- Underside of a walking toy's foot; the same for left and right. 200,000 a year.
- Datum: the floor under the ankle; y to the rear.
- Axles: two, 2 mm thick, at y = -26 and 31, 5.5 up. They are laid in from above, and turn freely.
- On each axle: rollers of 11 x 5 mm at 14.3 to both sides, and an 8 x 4 mm ratchet wheel in the middle.
- Pawl leaf: 1.6 mm thick, lies 8.3 up; screw hole at y = -1.4, 2.3 mm locating hole at y = 6.8.
- Screws: 2.2 x 8 mm pan-head tapping screws, heads 4.2 x 1.8 mm; three from below into the upper, one from above through the leaf.
- Foot upper: 50 wide, 84 long; its edge is 7 up at the ankle and about 12 up at toe and heel. It presses on the axles from above, 10 mm each side of the middle. Its 4.6 mm screw bosses end 6.6 up at 17.4 to both sides, and 13 up at y = -34.6.
- Worst load: dragged backward under a leaning child, 37 N forward on each axle and 44 N rearward on the leaf.
- Household floors, dust.

The upper takes the weight on the axles, so the sole only locates them and bears the drag. Each axle lies in two slotted posts, 1.8 mm thick and 10 mm from the middle. The slots are 2.2 mm wide and open at the top, and the upper closes them.

The rollers' windows widen downward and leave about 0.7 mm inside, 1.2 mm outside and at least 0.7 mm round the tread, so the rubber runs clear until an axle has shifted by 0.7 mm. Then the rollers rub on the windows' inner edges, as the posts would stop them only at 0.9 mm. The ratchet wheels' windows also leave about 0.7 mm; they have to be made 0.2 mm narrower on each side, so that those wheels stop the axles first. The underside clears the floor by 1.3 mm.

A post under the pawl leaf takes its screw. A second post ends in a 2.2 mm pin that stops the leaf from turning. The pin can't take the 44 N alone: acting 6.3 mm above the sole's inner face, they would bend the 3.8 mm foot of its post at about 52 MPa, and ABS yields at about 40 MPa. So the screw has to be tight, and its post, 5.8 mm thick at the foot, takes most of the drag; even all of it would bend that foot at only about 15 MPa. The 1.5 mm skin round the foot is weaker: all of the drag, 277 N mm, would bend it at 6 x 277 / (2π x 2.9 x 1.5²) = about 40 MPa, which leaves nothing to yield. So a rib, 1.2 mm thick and 8 up, has to be added between the two posts, to spread the load over both feet.

The part is moulded in ABS with a 1.5 mm wall, and parted along the curved edge. All slots, posts and windows draw vertically, so the mould needs no slides. Three wells let the screws in from below.

CAD program (CadQuery, mm):

```python
"""Sole."""

import math
import cadquery as cq

WALL = 1.5
DRAFT = 1
LEAN = 2  # draft of the sculpted skins at their seams
FAR = 45  # posts and ribs are drawn this long and end in the skin
PILOT_D, BOSS_D, CLEAR_D = 1.75, 4.6, 2.5
WELL_D, WELL_TUBE_D, WELL_FLOOR, SPIGOT = 5, 7.2, 1.5, 1.2
POST_DRAFT, SHUT_OFF = 0.6, 3  # draft of posts, ribs and bores, and of the windows
FOOT_SEAM = (7, 0, 0.003)  # a seam lies at z = a + b y + c y y
FOOT_ROWS = [(-42, -25, 25, 1.3), (-19, -25, 25, 1.3), (0, -24.6, 24.6, 1.3), (17, -24, 24, 1.3), (42, -23.2, 23.2, 1.3)]  # y, x0, x1, z0
FOOT_ENDS = (20, 2.15), (14, 2.8)
SOLE_N = 4.5
AXLES = (-26, 31)
AXLE_D = 2
AXLE_RIB_X = 10
ROLLER_D = 11
ROLLER_W = 5
ROLLER_X = 14.3
ROLLER_ROOM = 0.4, 0.9, 0.7  # inside, outside and round the tread, at the top of the window's cutter; its draft adds about 0.3 at the skin
RATCHET_R = 4
RATCHET_W = 4
PAWL_T = 1.6
PAWL_SCREW_Y = -1.4
PAWL_PIN_Y = 6.8
PAWL_PIN_D = 2.2
PAWL_Z = 8.3
SOLE_SCREWS = [(-17.4, 0, 6.6), (17.4, 0, 6.6), (0, -34.6, 13)]


def taper(length, draft=DRAFT):
    return abs(length) * math.tan(math.radians(draft))


def turned(profile, x=0, y=0):
    """A profile of corners (r, z), revolved about the upright axis at x, y."""
    return cq.Workplane("XZ").polyline(profile).close().revolve(360, (0, 0), (0, 1)).translate((x, y, 0))


def peg(d, z0, z1, x=0, y=0, draft=POST_DRAFT):
    """A round of diameter d at z0, narrowing toward z1 by the draft."""
    return turned([(0, z0), (d / 2, z0), (d / 2 - taper(z1 - z0, draft), z1), (0, z1)], x, y)


def seam_z(y):
    return FOOT_SEAM[0] + FOOT_SEAM[1] * y + FOOT_SEAM[2] * y * y


def beyond(reach=120):
    """All that lies on the far side of the seam from the sole."""
    return (
        cq.Workplane("YZ", origin=(-reach, 0, 0))
        .bezier([(-reach, seam_z(-reach)), (0, FOOT_SEAM[0] - FOOT_SEAM[2] * reach**2), (reach, seam_z(reach))])
        .lineTo(reach, reach)
        .lineTo(-reach, reach)
        .close()
        .extrude(2 * reach)
    )


def section(y, x0, x1, high, n, base, keystone):
    """Points on half an outline across the body, from x1 over the crest to x0. n: 2 is an ellipse, 4 nearly square."""
    middle, half, points = (x0 + x1) / 2, (x1 - x0) / 2, []
    lean = min(taper(high, LEAN), 0.5 * half)
    for k in range(41):
        c, s = math.cos(k * math.pi / 40), abs(math.sin(k * math.pi / 40))
        r = (abs(c) ** n + s**n) ** (-1 / n)
        points.append(cq.Vector(middle + (half - lean * s * r) * c * r, y + keystone * high * s * r, base - high * s * r))
    return points


def skinned(sections):
    """A solid under one smooth skin through the sections, with flat ends."""
    skin = cq.Face.makeSplineApprox(sections, tol=0.012, minDeg=3, maxDeg=3)
    first, left, right, last = sorted(skin.Edges(), key=lambda e: e.Center().y)
    ends = [
        cq.Face.makeFromWires(cq.Wire.assembleEdges([edge, cq.Edge.makeLine(edge.startPoint(), edge.endPoint())]))
        for edge in (first, last)
    ]
    # a diagonal between the two long edges makes them run the same way
    zigzag = cq.Wire.assembleEdges([left, cq.Edge.makeLine(left.endPoint(), right.startPoint()), right])
    rails = [edge for edge in zigzag.Edges() if edge.geomType() != "LINE"]
    lid = cq.Face.makeRuledSurface(*rails)
    return cq.Workplane(obj=cq.Solid.makeSolid(cq.Shell.makeShell([skin, lid, *ends])))


def closed(row, following, depth, power):
    """Rows that close an end over depth: a dome of that fullness about the seam's level."""
    rows = []
    for f in (0.12, 0.25, 0.4, 0.55, 0.7, 0.8, 0.87, 0.93, 0.97, 0.99, 1):
        share = depth * (1 - (1 - f**power) ** (1 / power)) / (following[0] - row[0])
        y, x0, x1, z0 = (a + share * (b - a) for a, b in zip(row, following))
        middle = (x0 + x1) / 2
        rows.append((y, middle + (x0 - middle) * f, middle + (x1 - middle) * f, seam_z(y) + (z0 - seam_z(y)) * f))
    return rows


def even(rows, pitch=0.8):
    """Rows at even steps, on curves that pass through the given ones and never overshoot them."""
    steps = [math.hypot(b[0] - a[0], max(abs(v - u) for u, v in zip(a[1:], b[1:]))) for a, b in zip(rows, rows[1:])]
    rates = [[(v - u) / h for u, v in zip(a, b)] for a, b, h in zip(rows, rows[1:], steps)]
    slopes = [rates[0], *([2 * p * q / (p + q) if p * q > 0 else 0 for p, q in zip(a, b)] for a, b in zip(rates, rates[1:])), rates[-1]]
    out, count = [], round(sum(steps) / pitch)
    for i in range(count):
        s, k = i * sum(steps) / (count - 1), 0
        while k < len(steps) - 1 and s > steps[k]:
            s, k = s - steps[k], k + 1
        t, h = s / steps[k], steps[k]
        out.append([(1 + 2 * t) * (1 - t) ** 2 * a + t * (1 - t) ** 2 * h * p + t * t * (3 - 2 * t) * b + t * t * (t - 1) * h * q
                    for a, b, p, q in zip(rows[k], rows[k + 1], slopes[k], slopes[k + 1])])
    return out


def foot_hull(wall=0.0, past=0.6):
    """The lower half of the foot's smooth body, reaching a little past its seam. With wall it is the room inside."""
    near = [(FOOT_ROWS[max(k - 1, 0)], FOOT_ROWS[min(k + 1, len(FOOT_ROWS) - 1)]) for k in range(len(FOOT_ROWS))]
    rows = [(r[0], *(r[i] + way * wall * math.hypot(1, (b[i] - a[i]) / (b[0] - a[0])) for i, way in ((1, 1), (2, -1), (3, 1))))
            for r, (a, b) in zip(FOOT_ROWS, near)]
    for way, (depth, power) in zip((1, -1), FOOT_ENDS):
        first, *rest = rows[::way]
        first = (first[0] + way * wall, *first[1:])
        rows = (closed(first, rest[0], way * max(depth - wall, 1), power) + rest)[::way]
    y0, y1, past = rows[0][0], rows[-1][0], past + 0.3 * wall
    return skinned([section(y, x0, x1, seam_z(y) - z0 + past, SOLE_N, seam_z(y) + past, taper(1, LEAN) * (y0 + y1 - 2 * y) / (y1 - y0))
                    for y, x0, x1, z0 in even(rows)])


def well_tube(x, y, z):
    """The post that carries a screw's head, from the skin up to the boss at z, which its spigot centres."""
    return peg(WELL_TUBE_D, z + SPIGOT, z - FAR, x, y, -POST_DRAFT)


def well(x, y, z):
    """The room in that post: for the boss's tip, the shank, and the head with its driver."""
    seat, mouth = z - WELL_FLOOR, BOSS_D / 2 + 0.1
    return turned([(0, z + SPIGOT + 0.1), (mouth + 0.35, z + SPIGOT + 0.1), (mouth, z + SPIGOT - 0.4), (mouth, z), (CLEAR_D / 2, z), (CLEAR_D / 2, seat),
                   (WELL_D / 2, seat), (WELL_D / 2 + taper(FAR, POST_DRAFT), seat - FAR), (0, seat - FAR)], x, y)


def axle_post(x, y, top):
    """A rib that carries an axle, widening downward from its top."""
    grow = taper(top)
    return (
        cq.Workplane("XY", origin=(x, y, 0))
        .rect(1.8 + 2 * grow, 6.4 + 2 * grow)
        .workplane(offset=top)
        .rect(1.8, 6.4)
        .loft(ruled=True)
    )


def window(x, y, width, length, z0=-1, z1=8.4):
    """The cutter of a wheel's window, of that width and length at its top."""
    grow = taper(z1 - z0, SHUT_OFF)
    low = cq.Sketch().rect(width + 2 * grow, length + 2 * grow).vertices().fillet(0.6 + grow)
    high = cq.Sketch().rect(width, length).vertices().fillet(0.6)
    return (
        cq.Workplane("XY", origin=(x, y, z0))
        .placeSketch(low, high.moved(cq.Location(cq.Vector(0, 0, z1 - z0))))
        .loft(ruled=True)
    )


def sole_windows():
    inside, outside, tread = ROLLER_ROOM
    rollers = [window(hand * (ROLLER_X + (outside - inside) / 2), y, ROLLER_W + inside + outside, ROLLER_D + 2 * tread) for y in AXLES for hand in (-1, 1)]
    return rollers + [window(0, y, RATCHET_W + 0.8, 2 * RATCHET_R + 0.8) for y in AXLES]


axle_z, slot = ROLLER_D / 2, AXLE_D / 2 + 0.1
upper = beyond()
sole = foot_hull().cut(foot_hull(WALL)).cut(upper)

# posts and ribs end in the middle of the wall
core = foot_hull(WALL / 2).union(upper)
posts = [axle_post(hand * AXLE_RIB_X, y, axle_z + slot) for hand in (1, -1) for y in AXLES]
posts += [well_tube(*s) for s in SOLE_SCREWS]
posts += [peg(BOSS_D + 1, PAWL_Z, 0, 0, PAWL_SCREW_Y, -DRAFT), peg(PAWL_PIN_D + 1.4, PAWL_Z, 0, 0, PAWL_PIN_Y, -DRAFT)]
for post in posts:
    sole = sole.union(post.intersect(core))
sole = sole.union(peg(PAWL_PIN_D, PAWL_Z, PAWL_Z + PAWL_T + 0.4, 0, PAWL_PIN_Y, 3))

axle_slots = (
    cq.Workplane("YZ", origin=(-AXLE_RIB_X - 1.5, 0, 0))
    .pushPoints([(y, axle_z + (3 - slot) / 2) for y in AXLES])
    .rect(2 * slot, 3 + slot)
    .extrude(2 * AXLE_RIB_X + 3)
    .edges("|X")
    .fillet(slot - 0.05)
)
sole = sole.cut(axle_slots)
for room in [*(well(*s) for s in SOLE_SCREWS), *sole_windows(), peg(PILOT_D, PAWL_Z + 0.1, 0, 0, PAWL_SCREW_Y)]:
    sole = sole.cut(room)

result = sole
```
